- Lower half of a small vent filter that sits on a soft tube and passes sterile air both ways.
- Datum: the membrane's seat, z = 0; the tube lies below, on the same axis.
- Membrane: 25 mm disc, 0.15 mm thick, on a polypropylene backing. It needs a clamped edge and support against 0.14 bar.
- Upper half: a disc of 25.8 mm with a lead-in from 25.2 mm, pressed down to z = 0.12 and to be joined for good, airtight.
- A rim will be moulded round both halves afterwards.
- Tube: 3.2 mm bore, 6.4 mm outside, with a tie 2.5 mm wide. It is pulled with 15 N.
- Air flow about 0.5 L/min.
- Gamma sterilised. Make 20,000 a year.

Polypropylene welds to itself and to the membrane's backing, so the base is injection moulded in the medical grade.

A 25.4 mm pocket, 1.1 mm deep, centres the upper disc by its lead-in. The disc is 0.2 mm a side too large beyond that, and this overlap melts into an ultrasonic shear weld. The pocket's wall is 1.1 mm thick.

The chamber is 22 mm across, which leaves a 1.5 mm land under the membrane's edge. It is 0.7 mm deep. Twelve ribs, 0.6 mm wide, reach up to the seat and carry the membrane; they start 3 mm from the centre, so air from the middle can reach every channel. The floor below is 1.1 mm.

A 6 mm stem, 3 mm long, keeps tube and tie clear of the disc. The barb's 4.1 mm crest stretches the tube by 28%, and the tie sits behind it. The bore narrows toward the barb's tip, so one core draws out upward.

The model, in FreeCAD:

```python
"""Filter base."""

import math

import FreeCAD as App
import Part
from FreeCAD import Vector

BARB_L, BARB_ROOT, BARB_NECK, BARB_CREST, BARB_TIP, CREST_Z, BARB_BORE = 7, 4.2, 3.5, 4.1, 3.2, 4, 2.25  # the bore at its narrowest
OPEN_D = 22
DISC_D, DISC_T, PLENUM, RIBS, RIB_W, RIB_START = 27.6, 1.8, 0.7, 12, 0.6, 3
SEAT_D = 25.4
SEAT_H = 1.1
STEM_D, STEM_L, STEM_BORE = 6, 3, 3.5
BLEND = 0.5
FILTER_PORT = App.Placement(Vector(0, 0, -DISC_T - STEM_L), App.Rotation(Vector(1, 0, 0), 180))


def turned(*points):
    """A solid of revolution about Z from its (radius, height) outline; a third number rounds that corner."""
    corners = [Vector(p[0], 0, p[1]) for p in points]
    bends = []  # where the outline enters, rounds and leaves each corner
    for i, corner in enumerate(corners):
        if len(points[i]) == 3:
            radius = points[i][2]
            back = (corners[i - 1] - corner).normalize()
            ahead = (corners[(i + 1) % len(corners)] - corner).normalize()
            half = back.getAngle(ahead) / 2
            bends.append((corner + back * (radius / math.tan(half)),
                          corner + (back + ahead).normalize() * (radius / math.sin(half) - radius),
                          corner + ahead * (radius / math.tan(half))))
        else:
            bends.append((corner, corner, corner))
    edges = []
    for i, (start, middle, end) in enumerate(bends):
        if len(points[i]) == 3:
            edges.append(Part.Arc(start, middle, end).toShape())
        edges.append(Part.LineSegment(end, bends[(i + 1) % len(bends)][0]).toShape())
    return Part.Face(Part.Wire(edges)).revolve(Vector(0, 0, 0), Vector(0, 0, 1), 360)


def barb(neck=BARB_NECK, tip=BARB_TIP):
    """Hose barb for 3.2 mm bore, standing on z = 0, not yet bored; its stem thickens toward the root, against a sideways pull."""
    return turned((0, 0), (BARB_ROOT / 2 + BLEND / 2, 0), (BARB_ROOT / 2, BLEND / 2, BLEND), (neck / 2, CREST_Z - 0.2),
                  (BARB_CREST / 2, CREST_Z), (tip / 2, BARB_L, 0.3), (0, BARB_L))


def plenum():
    """The ribbed room on each side of the membrane, from z = 0 upward."""
    room = Part.makeCylinder(OPEN_D / 2, PLENUM)
    rib = Part.makeBox(OPEN_D / 2, RIB_W, PLENUM, Vector(RIB_START, -RIB_W / 2, 0))
    return room.cut([rib.rotated(Vector(0, 0, 0), Vector(0, 0, 1), i * 360 / RIBS) for i in range(RIBS)])


seat, stem_end = SEAT_D / 2, -DISC_T - STEM_L
base = turned((0, 0), (seat, 0), (seat, SEAT_H), (DISC_D / 2, SEAT_H), (DISC_D / 2, -DISC_T),
              (STEM_D / 2, -DISC_T, BLEND), (STEM_D / 2 - 0.1, stem_end), (0, stem_end))
base = base.cut(plenum().rotated(Vector(0, 0, 0), Vector(1, 0, 0), 180))
base = base.fuse(barb().transformed(FILTER_PORT.toMatrix())).removeSplitter()
base = base.cut(turned((0, 0), (STEM_BORE / 2, 0), (STEM_BORE / 2 - 0.1, -STEM_L), (BARB_BORE / 2 + 0.08, stem_end + 1),
                       (BARB_BORE / 2, stem_end - BARB_L), (0, stem_end - BARB_L)))

result = base.removeSplitter()
Part.show(result)
```
